A rubber lip has to wipe against something smooth where a robot joint turns. Design that ring.

It sits in the mouth of an aluminium housing, in a seat of 112 mm bore and 3 mm depth. Behind the seat the bore is 110.4, so there is a 0.8 mm shoulder. A 106 mm spigot turns inside the ring over its full depth and must not touch it. The lip turns with the spigot, lands between Ø107 and Ø112, and is pressed 0.5 mm toward the housing. The joint runs at up to 180°/s, both ways, and nobody will grease it. Dust and spray outside, 0 to 40 °C, 3,000 a year.

At 180°/s the lip slides at about 0.17 m/s with no grease, so the ring is PTFE, turned from tube or bar.

The outside is 112.1 mm, a 0.1 mm press in the seat. The bore is turned to 106.6. The press closes it to about 106.5, which leaves 0.25 mm round the spigot. At 3 mm thick the ring lies flush with the housing, and its 2.75 mm wide face covers the whole band where the lip can land.

The press doesn't last in the cold. From 20 to 0 °C the ring shrinks by about 0.27 mm across and the housing by 0.05. The lip then keeps the ring on its shoulder, since it always pushes inward. The outer face has square edges, and only the inner end has 0.2 mm chamfers, to start it into the seat.

CAD program (CadQuery, mm):

```python
"""Large slide ring."""

import cadquery as cq

RING_PRESS = 0.1
# spigot and output flange
spigot_d, tuck, slide_d = 106, 3, 112
SLIDE_PLAY = 0.6


def slide_ring(spigot_d, slide_d, tuck, lead=0.2):
    """The dry face for the joint ring's lip, which keeps it on its seat's shoulder when cold has eased its press."""
    return (
        cq.Workplane("XY")
        .circle((slide_d + RING_PRESS) / 2)
        .circle((spigot_d + SLIDE_PLAY) / 2)
        .extrude(tuck)
        .faces(">Z")
        .edges()
        .chamfer(lead)
    )


result = slide_ring(spigot_d, slide_d, tuck)
```
